At each end of the body frame, a horizontal member ties the two corner posts at the height where the lower casing meets the upper panel. At the rear, both are screwed to it; the front wall uses only the lower row.

Use the middle of the seam as the origin, with y across the machine. The posts' inner faces are at y = ±538, and they are weldable mild steel. The covers lie against the member's outer face. Their M5 screws stand at y = -269, 0 and 269, 7 mm below the seam for the casing and 7 mm above it for the panel. The covers come off for service, and only from outside.

Somebody will lean on the middle of it: take 500 N, horizontal. Inward there is 60 mm of room. Damp air, some road dust. We need 40 a year, and one piece should do for front and rear.

A 30 x 30 x 3 square tube in S235, sawn to 1,076 mm, fits between the posts and is welded to them.

The screws can't be reached from behind, and a 3 mm wall holds fewer than four turns of an M5 thread. So the outer face has six 7 mm holes for blind rivet nuts, countersunk to 9 mm so that the covers lie flat. They are drilled after the frame is welded, from a template of the cover, because welding moves the tube.

The weakest section is at mid-span, where two holes sit one above the other. With 500 N there and the ends taken as free, the moment is 135 N·m and the stress about 80 MPa. The 30 mm height leaves room for both rows, 14 mm apart.

The part in CadQuery (millimetres):

```python
"""End rail. It is drawn along x, which is y across the machine in the brief; the origin is in the middle of the tube, level with the seam, and the outer face looks toward -y."""

import cadquery as cq


RIVET_HOLE, RIVET_SINK = {4: 6, 5: 7, 6: 9}, 1  # a tube's wall is too thin to tap, and takes countersunk rivet nuts
BODY_Y = 570
SKIN = 2
FRAME_Y = BODY_Y - SKIN
FRAME_TUBE = (30, 30, 3)
TUBE_R = 4
RAIL = FRAME_TUBE[0]
INNER_Y = FRAME_Y - RAIL
SEAM_ROW = 7
SEAM_SCREWS = (-269, 0, 269)


def tube(section, length, r=TUBE_R):
    """Box section along x about the origin, its width along y."""
    w, h, wall = section
    bore = cq.Workplane().box(length, w - 2 * wall, h - 2 * wall).edges("|X").fillet(r - wall)
    return cq.Workplane().box(length, w, h).edges("|X").fillet(r).cut(bore)


def grid(us, vs):
    return [(u, v) for u in us for v in vs]


def either(size):
    return (-size, size)


OUTER_FACE, INNER_FACE = either(RAIL / 2)


def make_end_rail():
    d = RIVET_HOLE[5]
    return (
        tube(FRAME_TUBE, 2 * INNER_Y)
        .copyWorkplane(cq.Workplane("XZ", origin=(0, OUTER_FACE, 0)))
        .pushPoints(grid(SEAM_SCREWS, either(SEAM_ROW)))
        .cskHole(d, d + 2 * RIVET_SINK, 90, depth=FRAME_TUBE[2] + 1)
    )


result = make_end_rail()
```
